Design the hinge pin of a rigid-chain robot arm. There are 15 in an arm, so 180 a year.

Measure from the middle of the chain, which is 76.2 mm wide. One link's three knuckles have 11.97 mm holes and lie within 9.8 mm of the middle and from 30.2 to 38.1 mm on each side. The next link's two knuckles, 10 to 30 mm out, swing on bushes with a 12.04 mm bore. Outside the chain, on each side, sits a needle roller with a 12.04 mm bore, 15 mm wide, 0.25 mm from the link. The arm and its load pull the hinge with 12 kN, and each roller is loaded with 3 kN. In use the hinge folds by up to about 60°, in a dry hall. Cheeks stand 57.6 mm from the middle on each side, and the chain can float 0.5 mm sideways. The rollers must stay on.

With five knuckles, the 12 kN is shared by four shear planes: 12,000/(4 x 113) = 27 MPa. The overhung rollers are the harder case. Each pushes with 3 kN at 7.75 mm from the link's side, which bends the 12 mm pin to about 137 MPa. Hardened and ground 42CrMo4 carries that easily and gives the bushes a good running surface.

The pin is pressed into the three-knuckle link, so only the bushes turn on it. It is plain bar, sawn, with two grooves cut on the lathe for circlips that keep the rollers on. The grooves are 11.5 mm in diameter and 1.1 mm wide, outside the rollers, where there is no bending. Their inner flanks are 107.1 mm apart for a stack of 106.7.

Overall length is 113.1 mm. Each end therefore stops 1.1 mm from its cheek, or 0.6 mm when the chain has floated over.

The model, in build123d:

```python
"""Chain pin."""

from collections import namedtuple
from build123d import *

LEAD_IN = 0.5
Clip = namedtuple("Clip", "thick groove slot wide lug")
CLIPS = {12: Clip(1, 11.5, 1.1, 1.8, 3.3), 20: Clip(1.2, 19, 1.3, 2.6, 4)}  # DIN 471
PIN_END = 3  # shaft beyond the inner flank of a circlip groove
LINK_WIDE = 76.2
CHAIN_PIN_D = 12
ROLLER_WIDE = 15


def shape(*corners):
    """A flat outline through corners (x, y), or (x, y, radius) where it is rounded."""
    if sum(a[0] * b[1] - b[0] * a[1] for a, b in zip(corners, corners[1:] + corners[:1])) < 0:
        corners = corners[::-1]
    with BuildSketch() as flat:
        Polygon(*[corner[:2] for corner in corners], align=None)
        for x, y, radius in (corner for corner in corners if len(corner) == 3):
            fillet(flat.vertices().sort_by_distance((x, y, 0))[0], radius)
    return flat.sketch


def turned(*profile):
    """The half section (radius, z) of a round piece, ready to revolve."""
    return Plane.XZ * shape(*profile)


def pin_profile(diameter, grip):
    """Half of a ground pin's outline (radius, z); grip is the room between its two circlips."""
    r, clip, z = diameter / 2, CLIPS[diameter], grip / 2
    return [(r, z), (clip.groove / 2, z), (clip.groove / 2, z + clip.slot), (r, z + clip.slot), (r, z + PIN_END - LEAD_IN), (r - LEAD_IN, z + PIN_END), (0, z + PIN_END)]


CHAIN_GRIP = LINK_WIDE + 2 * ROLLER_WIDE + 0.9
diameter = CHAIN_PIN_D
grip = CHAIN_GRIP

half = pin_profile(diameter, grip)
with BuildPart() as shaft:
    revolve(turned(*half, *((r, -z) for r, z in half[::-1])), Axis.Z)

result = shaft.part
```
